Where a wing's fingers meet its trailing edge, the cloth pulls on the end of a blade only 1.5 mm thick, and would soon tear loose. We want a small end piece that spreads this pull. Four go on each drone, 20 a year.

The finger's last 22 mm are 2.5 mm deep, with the upper edge flush with the underside of the cloth. The cloth is glued on from above and reaches at least 2 mm beyond the finger's end. Allow 5 N of pull in any direction in the cloth's plane.

The piece sits at the fastest-moving part of the wing, so every tenth of a gram counts. It may hang up to 5 mm below the cloth. No sharp corner may touch the fabric.

The bare finger offers the glue a strip 1.5 mm wide, about 30 mm² over 20 mm. A cap 22 mm long, which widens from 5 mm to 9 mm at the trailing edge, adds roughly 120 mm² of flat top, with most of it where the cloth pulls.

The finger lies in a slot 1.7 mm wide and 2.5 mm deep, open above and at the inner end, so blade and cap are level under the cloth. The slot is 20 mm long. Its side walls alone give 100 mm² of glue, so 5 N are only 0.05 MPa. The last 2 mm are solid and cover the blade's end.

The cap is 3.7 mm high, which leaves 1.2 mm under the finger. In plan, its outer corners are rounded to 3 mm so that they do not cut the fabric. Sintered PA12 is light, needs no mould and makes the blind slot directly.

The part in build123d (millimetres):

```python
"""Finger tip. Spreads a finger's load into the trailing edge; z = 0 is the membrane."""

from math import atan2, cos, degrees, dist, radians, sin, tan
from build123d import *

def polar(length, angle, start=(0, 0)):
    return (start[0] + length * cos(radians(angle)), start[1] + length * sin(radians(angle)))


def heading(a, b):
    return degrees(atan2(b[1] - a[1], b[0] - a[0]))


THIN = 1.5
FINGER_END = 2.5
TIP_CAP = (22, 8, 3.7)


def figure(runs):
    """A face from its runs of outline in turn: two points are a line, three an arc."""
    edges = [Edge.make_line(*run) if len(run) == 2 else Edge.make_three_point_arc(*run) for run in runs if dist(run[0], run[-1]) > 1e-6]
    face = Face(Wire(edges))
    return Sketch([face if face.normal_at().Z > 0 else -face])


def outline(*corners):
    """A polygon; a corner given as (x, y, r) is rounded."""
    bends = []
    for before, (x, y, *r), after in zip(corners[-1:] + corners[:-1], corners, corners[1:] + corners[:1]):
        back, on = heading((x, y), before), heading((x, y), after)
        half = ((on - back + 180) % 360 - 180) / 2
        radius, slope = r[0] if r else 0, radians(abs(half))
        bends.append([polar(radius / tan(slope), back, (x, y)), polar(radius / sin(slope) - radius, back + half, (x, y)), polar(radius / tan(slope), on, (x, y))])
    return figure([run for bend, following in zip(bends, bends[1:] + bends[:1]) for run in (bend, [bend[2], following[0]])])


def mirrored(*half):
    """The corners of a figure that is symmetric about its x axis, from those of one half."""
    return [*half, *[(x, -y, *r) for x, y, *r in half[::-1] if y]]


def block(x, y, z, mode=Mode.ADD):
    """A box between those limits."""
    with Locations((x[0], y[0], z[0])):
        Box(x[1] - x[0], y[1] - y[0], z[1] - z[0], align=Align.MIN, mode=mode)


def raise_(sketch, low, high, plane=Plane.XY, mode=Mode.ADD):
    """Extrudes an outline between two heights over a plane."""
    extrude(plane.offset(low) * sketch, high - low, dir=plane.z_dir, mode=mode)


long, wide, high = TIP_CAP
with BuildPart() as piece:
    raise_(outline(*mirrored((-long, wide / 2 - 1.5, 1), (0, wide / 2 + 0.5, 3))), -high, 0)
    block((-long, -2), (-THIN / 2 - 0.1, THIN / 2 + 0.1), (-FINGER_END, 0), Mode.SUBTRACT)

result = piece.part
```
